Two trays sit on top of a portable tool box and swing outward on links. This part is a tray's floor and long walls, 80,000 a year.

Sizes are from the tray's centre line and underside. The outside must be 96 mm wide, 46 mm high and 430 mm long, to line up with the base below and the lid above. End panels close it from inside; their 13 mm flanges lie on floor and walls and stop 5.5 mm below the rim. They carry all the pivots.

The floor rests on the base's long rim, 1.8 mm wide: under the outer wall when closed, and 31 mm inward of the centre line when open. A lid lies on the end panels, and swings over until its edge rests on the outer wall.

Contents are at most 2 kg of small tools. Fingers run along the rims constantly. Every gram counts, since the user lifts both trays with the box. Paint and damp air as usual for a van.

With only 2 kg inside and weight at a premium, 0.4 mm DC01 will do, provided that the edges are folded. At 0.6 mm the shell would weigh half as much again.

It is a plain channel: floor, two walls and an open hem along each rim. The hems are 5 mm deep and turn inward, so the outside stays flat for the lid's edge and the width stays 96 mm. They give fingers a rounded edge, stiffen the rim, and end just above the end panels' flanges.

The blank is cut and hemmed in a progressive die, and the walls are folded afterwards on the brake; the hems would be hard to reach once the walls stand. One inside radius serves both bends.

The floor has no ribs or feet. It must lie flat on the base rim in two different places, and slide into both without catching. The end panels are spot-welded in while the steel is bare.

The part in FreeCAD (millimetres):

```python
"""Tray shell."""

import math

import FreeCAD as App
import Part
from FreeCAD import Vector

LENGTH = 430
TRAY_T = 0.4
HEM = 5  # open hems, turned inward
TRAY_W, TRAY_H = 96, 46

t = TRAY_T
y, top = TRAY_W / 2, TRAY_H - 1.5 * t
hem_end = top - (HEM - 1.5 * t)
s = math.sqrt(0.5)


def point(py, pz):
    return Vector(-LENGTH / 2, py, pz)


def line(a, b):
    return Part.LineSegment(point(*a), point(*b)).toShape()


def arc(a, b, c):
    return Part.Arc(point(*a), point(*b), point(*c)).toShape()


# Half of the section: floor, wall and its hem
section = Part.Wire([
    line((0, 0), (y - 2 * t, 0)),
    arc((y - 2 * t, 0), (y - 2 * t + 2 * t * s, 2 * t - 2 * t * s), (y, 2 * t)),
    line((y, 2 * t), (y, top)),
    arc((y, top), (y - 1.5 * t, TRAY_H), (y - 3 * t, top)),
    line((y - 3 * t, top), (y - 3 * t, hem_end)),
    line((y - 3 * t, hem_end), (y - 2 * t, hem_end)),
    line((y - 2 * t, hem_end), (y - 2 * t, top)),
    arc((y - 2 * t, top), (y - 1.5 * t, top + t / 2), (y - t, top)),
    line((y - t, top), (y - t, 2 * t)),
    arc((y - t, 2 * t), (y - 2 * t + t * s, 2 * t - t * s), (y - 2 * t, t)),
    line((y - 2 * t, t), (0, t)),
    line((0, t), (0, 0)),
])

half = Part.Face(section).extrude(Vector(LENGTH, 0, 0))
result = half.fuse(half.mirror(Vector(0, 0, 0), Vector(0, 1, 0))).removeSplitter()
Part.show(result)
```
